A toy robot rolls on two driven wheels, one in each shoe, and this part is the wheel's body between axle and tyre. It is pressed on a plain steel axle of 2.5 mm, with 0.3 mm chamfers at its ends, that gives up to 54 mN·m and turns at about 170 rpm. A soft tyre, 15.2 mm wide with a relaxed bore of 25.1 mm and an outside of 30 mm, must grip it by stretch alone, about 1 mm. Measured from the wheel's middle, the housing's walls stand 8.3 mm to each side. Each wheel carries up to half of the 900 g toy, on smooth indoor floors. The need is 120,000 a year.

The torque is the harder demand: 54 mN·m at a radius of 1.25 mm is 43 N round the axle. The hub therefore grips the plain axle over 12 mm, with a bore 0.08 mm under the axle's size. The shear stress there is only 43 / (π × 2.5 × 12) = 0.5 MPa, which at a friction of 0.2 takes a pressure of 2.3 MPa. Moist PA6, with a modulus of about 1000 MPa, presses on the new axle with 0.08 / 2.5 × 1000 / 1.9 = 17 MPa, where 1.9 stands for the hub's thickness. Even if creep takes three quarters of that, 4 MPa remain and the hub holds. PA6 is tough enough to take the press fit without splitting a hub of 5.6 mm. The bore widens slightly at both ends, to 2.46 mm, which eases the press; the axle's chamfer starts it.

The rim is 26 mm across, which stretches the tyre by 0.9 mm. It is 16 mm wide, so 0.3 mm remains to each housing wall.

A solid drum would cool slowly and shrink out of round. Instead a 1.8 mm web in the middle joins the hub to a rim of about 1.5 mm. The mould parts at that web, and both sides have 0.6° of draft. This leaves the rim a little larger in the middle.

The part in CadQuery (millimetres):

```python
"""Wheel."""

import math
import cadquery as cq

PIN_DRAFT = 0.6  # of bores and ribs
WHEEL_W = 16
RIM_D = 26
AXLE_D = 2.5


def tan(degrees):
    return math.tan(math.radians(degrees))


outer = RIM_D
bore = AXLE_D - 0.08
wide = WHEEL_W
hub = 5.6
grip = 6

r, half, lean = outer / 2, wide / 2, tan(PIN_DRAFT) * wide / 2
upper = [
    (r, 0),
    (r - lean, half),
    (r - 1.5, half),
    (r - 1.5 - lean, 0.9),
    (hub / 2 + lean, 0.9),
    (hub / 2, half),
    (bore / 2 + tan(PIN_DRAFT) * (half - grip), half),
    (bore / 2, grip),
]
lower = [(a, -z) for a, z in upper[:0:-1]]

result = cq.Workplane("XZ").polyline(upper + lower).close().revolve(360, (0, 0), (0, 1))
```
